Two sealed 6001 ball bearings carry the rotor shaft of a drone motor. They sit in one 28 mm bore with their facing sides 11 mm apart. I need the ring that keeps their outer rings at that distance.

It may touch only the outer rings, outside 24 mm diameter. Inside it a 16 mm sleeve turns with the shaft at up to 4,300 rpm, and holds the inner rings 11 mm apart too. The rotor's lift, up to 115 N, can pass through the ring along the shaft. It is slid in by hand after the first bearing. Plan on 1,600 a year.

What matters is length: if this ring and the turning sleeve differ, the bearings are loaded against each other. So it is turned from 6061-T6 tube and faced to 11 mm, with the ends parallel, and the sleeve is faced to match.

The outside is 27.9 mm, which slides into the 28 mm bore by hand and still stays centred. The 24 mm bore keeps it off the seals and leaves 4 mm all round the turning sleeve.

The wall is just under 2 mm. After the 0.3 mm chamfers, each end bears on about 110 mm², so 115 N makes 1 MPa and aluminium is ample. The chamfers keep burrs off the bearing faces.

CAD program (CadQuery, mm):

```python
"""Bearing spacer."""

import cadquery as cq

EDGE_BREAK = 0.3
BEARING_LIP_D = 24
SPACER_L = 11
SPACER_D = 27.9

result = (
    cq.Workplane("XY")
    .circle(SPACER_D / 2)
    .circle(BEARING_LIP_D / 2)
    .extrude(SPACER_L)
    .faces("<Z or >Z")
    .edges()
    .chamfer(EDGE_BREAK)
)
```
